Please design the right-hand skin of a wafer prealigner's body. It comes off sideways for service and is wiped with alcohol. 300 a year.

Datum: spindle axis at deck level, x right, y rear, z up, mm.

- Base and top plates: 187 mm square, centred on x 4.5. Each has a 183.6 mm square step, corners R8.5, to locate the skin; ledges at z 5 and 136.
- The left skin meets it at x 50.5 in front and x 5 behind.
- Front, x/z: M3 threads 60/17, 60/130.5. Sockets at x 50.5 need 15 mm width from z 24.5 to 119, and 12 mm up to 131.
- Rear: M3 threads 12/20, 18.3/112. A sensor post and board spacers stand out, up to x 14.5, from z 74.7 upward. A junction box, held by the upper screw, lies on the skin from z 69 and covers the foot of their opening.
- Right: fan duct, 26 mm mouth at y -62, z 24, ending at x 96. Earth screw, M4, at y 75, z 27.

The skin must stand alcohol and take an earth connection. Bare stainless 304, passivated, does both; an anodised surface would insulate the earth screw.

It is 1.2 mm sheet, laser-cut and bent twice with an inside radius of 8.5 mm to follow the plates' steps. It stands 0.2 mm off the steps and 0.3 mm inside the plates' edges. At 130.9 mm high it has 0.1 mm of play between the ledges, so the plates locate it and a few M3 screws hold it.

The cut-outs for the sockets and the sensor post are open at the seams, so the skin slides off to the right without touching either.

Over the duct are 49 holes of 3 mm. Their 4.4 mm pitch leaves webs of 1.4 mm, and the field is 29.4 mm square.

An M4 thread cut in the sheet would have under two turns, so the earth screw gets a clinch nut in a 5.4 mm hole.

The part in CadQuery (millimetres):

```python
"""Right cover; z = 0 on its lower edge, 5 over the deck."""

import cadquery as cq

BODY, BODY_X, BODY_R = 187, 4.5, 10
RIM_Z = 5
TOP_Z = 140
TOP_T = 6
TOP_REBATE = 2
CEILING_Z = TOP_Z - TOP_T
COVER_T, COVER_INSET = 1.2, 0.3
SKIN = BODY / 2 - COVER_INSET
WALL = SKIN - COVER_T
COVER_H = CEILING_Z + TOP_REBATE - RIM_Z - 0.1
SEAM_GAP = 0.3
PANEL_X = 50.5
SOCKET_WINDOW_W = 15
SOCKET_WINDOW_ZS = (24.5, 119)
POWER_Z = 125
POWER_RECESS = 12
REAR_SEAM_X = 5
FRONT_COVER_SCREWS = [(PANEL_X + 9.5, z) for z in (17, 130.5)]  # (x, z)
REAR_COVER_SCREWS = [(REAR_SEAM_X + 7, 20)]  # (x, z)
VENT, VENT_PITCH = (-60, 24), 4.4  # (y, z)
VENT_D, VENT_ROWS = 3, 7
EARTH = (75, 27)  # (y, z)
POST_X = -5
POST_W = 17.5
LID_T = 2
BOX_Z = 69
BOX_SCREWS = [(18.3, 112)]  # (x, z)
CLEAR = {1.6: 1.8, 2: 2.4, 2.5: 2.9, 3: 3.4, 4: 4.5, 6: 6.6}
CLINCH_HOLE = {3: 4.2, 4: 5.4}
CUT_T = COVER_T + 2  # cutters pass the sheet by 1 on each side


def block(xs, ys, zs):
    """A box between limits."""
    size = [high - low for low, high in (xs, ys, zs)]
    return cq.Workplane("XY").box(*size, centered=False).translate((xs[0], ys[0], zs[0]))


def square_of_body(half, r):
    return (
        cq.Workplane("XY")
        .center(BODY_X, 0)
        .rect(2 * half, 2 * half)
        .extrude(COVER_H)
        .edges("|Z")
        .fillet(r)
    )


# The sheet to the right of the two seams
front, rear = PANEL_X + SEAM_GAP / 2, REAR_SEAM_X + SEAM_GAP / 2
right_side = (
    cq.Workplane("XY")
    .polyline([(front, -BODY), (BODY, -BODY), (BODY, BODY), (rear, BODY), (rear, 0), (front, 0)])
    .close()
    .extrude(COVER_H)
)
sheet = (
    square_of_body(SKIN, BODY_R - COVER_INSET)
    .cut(square_of_body(WALL, BODY_R - COVER_INSET - COVER_T))
    .intersect(right_side)
)

# Front window: sockets, with the narrower power recess above
low, high = SOCKET_WINDOW_ZS
wide, narrow = SOCKET_WINDOW_W / 2, POWER_RECESS / 2
front_ys = (-SKIN - 1, 1 - WALL)
socket_window = (
    block((PANEL_X - wide, PANEL_X + wide), front_ys, (low - RIM_Z, high - RIM_Z))
    .edges("|Y").edges("<Z").fillet(2)
    .edges("|Y").edges(">Z").fillet(1)
)
power_window = (
    block(
        (PANEL_X - narrow, PANEL_X + narrow),
        front_ys,
        (POWER_Z - POWER_RECESS - RIM_Z, POWER_Z + narrow - RIM_Z),
    )
    .edges("|Y").edges(">Z").fillet(5)
)
sheet = sheet.cut(socket_window).cut(power_window)

# Rear opening
rear_window = (
    block(
        (POST_X - SEAM_GAP, POST_X + POST_W + LID_T + SEAM_GAP),
        (WALL - 1, SKIN + 1),
        (BOX_Z + 4 - RIM_Z, TOP_Z - RIM_Z),
    )
    .edges("|Y").fillet(1)
)
sheet = sheet.cut(rear_window)

# Screw holes
front_holes = (
    cq.Workplane("XZ", origin=(0, 1 - WALL, -RIM_Z))
    .pushPoints(FRONT_COVER_SCREWS)
    .circle(CLEAR[3] / 2)
    .extrude(CUT_T)
)
rear_holes = (
    cq.Workplane("XZ", origin=(0, SKIN + 1, -RIM_Z))
    .pushPoints(REAR_COVER_SCREWS + BOX_SCREWS)
    .circle(CLEAR[3] / 2)
    .extrude(CUT_T)
)
sheet = sheet.cut(front_holes).cut(rear_holes)

# Vents and the clinch nut's hole in the side
side_origin = (BODY_X + WALL - 1, 0, -RIM_Z)
vents = (
    cq.Workplane("YZ", origin=side_origin)
    .center(*VENT)
    .rarray(VENT_PITCH, VENT_PITCH, VENT_ROWS, VENT_ROWS)
    .circle(VENT_D / 2)
    .extrude(CUT_T)
)
earth = (
    cq.Workplane("YZ", origin=side_origin)
    .center(*EARTH)
    .circle(CLINCH_HOLE[4] / 2)
    .extrude(CUT_T)
)

result = sheet.cut(vents).cut(earth)
```
